In a 48 V battery, groups of three parallel cells are joined in series. This part joins one group to the next.
- Cells are 18.4 mm across. Each group is a zigzag column: three cells 17.3 mm apart one way, the middle one offset by 10 mm the other way. The next group lies 20 mm beside it.
- All six cell ends are level, and are spot welded to the part.
- It carries 20 A from group to group.
- Cells of the following group, again 20 mm on, are at another voltage and mustn't be touched. The same goes for the row of cells beyond one end of the column, 17.3 mm on and offset by 10 mm.
- Foam pads press on it, so it should be thin and have no sharp corners.
- Each battery takes 11, so 22,000 a year.

Twenty-two thousand flat pieces a year justify a blanking die. The stock is 0.3 mm DC01 steel strip, bought nickel plated: it spot welds well, resists rust and costs far less than pure nickel.

Steel conducts worse, but the current only crosses 20 mm, over a width of about 47 mm. That is roughly 0.19 mΩ, and 20 A makes 0.07 W in it.

The outline follows the zigzag of the cells. It is 32 mm wide, so it reaches 6 mm past the centres of both groups and leaves flat metal round every weld. A plain rectangle wide enough for the offset middle row would lie over cells of the following group. This one passes them with about 2.9 mm to spare.

It also runs 6 mm past the first and last cells' centres, which leaves about 2.1 mm to the row of cells beyond. The corners are rounded to 2 mm, to spare the foam.

CAD program (FreeCAD, mm):

```python
"""Cell link."""

import math
import FreeCAD as App
import Part
from FreeCAD import Vector

CELL_PITCH = 20
LINK_T = 0.3
LINK_W = 12
ROW_PITCH = CELL_PITCH * math.sqrt(3) / 2


def link_outline(rows, width):
    """A zigzag strip over so many rows of cells, about the middle of its first row."""
    spine = [(-LINK_W / 2, 0), *[(k * ROW_PITCH, k % 2 * CELL_PITCH / 2) for k in range(rows)], ((rows - 1) * ROW_PITCH + LINK_W / 2, (rows - 1) % 2 * CELL_PITCH / 2)]
    return [Vector(x, y - width / 2, 0) for x, y in spine] + [Vector(x, y + width / 2, 0) for x, y in reversed(spine)]


LINKS = {"Cell link": (3, CELL_PITCH + LINK_W), "Cross link": (6, CELL_PITCH - 3), "End link": (3, CELL_PITCH - 3)}
name = "Cell link"

points = link_outline(*LINKS[name])
part = Part.Face(Part.makePolygon(points + [points[0]])).extrude(Vector(0, 0, LINK_T))
corners = [e for e in part.Edges if e.BoundBox.ZLength > LINK_T / 2]

result = part.makeFillet(2, corners)
Part.show(result)
```
